Link a piston to a crank in a very weak hot-air engine. The lower pin's axis is datum. Both pins are 2 mm steel dowels, parallel, 42 mm apart; the crank's radius is 4.5 mm.

The lower pin crosses a slot in the piston 1.5 mm wide and 6 mm long. The slot's floor is 2.5 mm below the pin and its top 3 mm above. The piston runs in an 11 mm bore, whose mouth is between 11 and 20 mm above the pin. At the crank there is 1.5 mm of width between two faces. The lower pin is pressed in through the rod's end; the upper end goes on sideways over the crank pin's end.

The force is 0.3 N, pushing and pulling, at 200 rpm, with no oil. Lightness helps, since the wheel must balance it. 50,000 a year.

At 0.3 N almost anything is strong enough, so the rod can be one piece of wire with an eye at each end. Stainless 304 needs no finish.

I take 0.7 mm wire. It buckles only at π² × 193,000 × 0.0118 / 42² = 12.7 N, some forty times the load, and weighs under 0.2 g. It leaves 0.8 mm of side play in the 1.5 mm gaps.

The eyes are 2.2 mm inside, so they turn freely on the pins, and 3.6 mm outside, which clears the slot's floor by 0.7 mm. Each wraps 300° and ends just beside the shank, off the line of thrust, so no pin can slip out.

The shank meets the two eyes on opposite sides and crosses the line between the pins. A CNC wire former bends it all in one plane.

CAD program (CadQuery, mm):

```python
"""Connecting rod. Lies in the XY plane, with its eyes at the origin and at y = ROD_L."""

from math import asin, cos, degrees, radians, sin
import cadquery as cq

PIN_D = 2
WIRE_D, ROD_L = 0.7, 42
EYE_PLAY, EYE_WRAP = 0.2, 300  # the eyes are open beside the shank, off the line of thrust
EYE_R = (PIN_D + EYE_PLAY + WIRE_D) / 2
SHANK_LEAN = degrees(asin(2 * EYE_R / ROD_L))  # it meets the eyes on opposite sides


def on_eye(y, angle):
    """Point on the wire's centreline, around the eye at height y."""
    a = radians(angle - SHANK_LEAN)
    return (EYE_R * cos(a), y + EYE_R * sin(a))


path = (
    cq.Workplane("XY")
    .moveTo(*on_eye(0, 180 + EYE_WRAP))
    .threePointArc(on_eye(0, 180 + EYE_WRAP / 2), on_eye(0, 180))
    .lineTo(*on_eye(ROD_L, 0))  # shank
    .threePointArc(on_eye(ROD_L, EYE_WRAP / 2), on_eye(ROD_L, EYE_WRAP))
    .wire()
)
wire_end = cq.Plane(
    origin=path.val().startPoint(), xDir=(0, 0, 1), normal=path.val().tangentAt(0)
)
rod = cq.Workplane(wire_end).circle(WIRE_D / 2).sweep(path)

result = rod
```
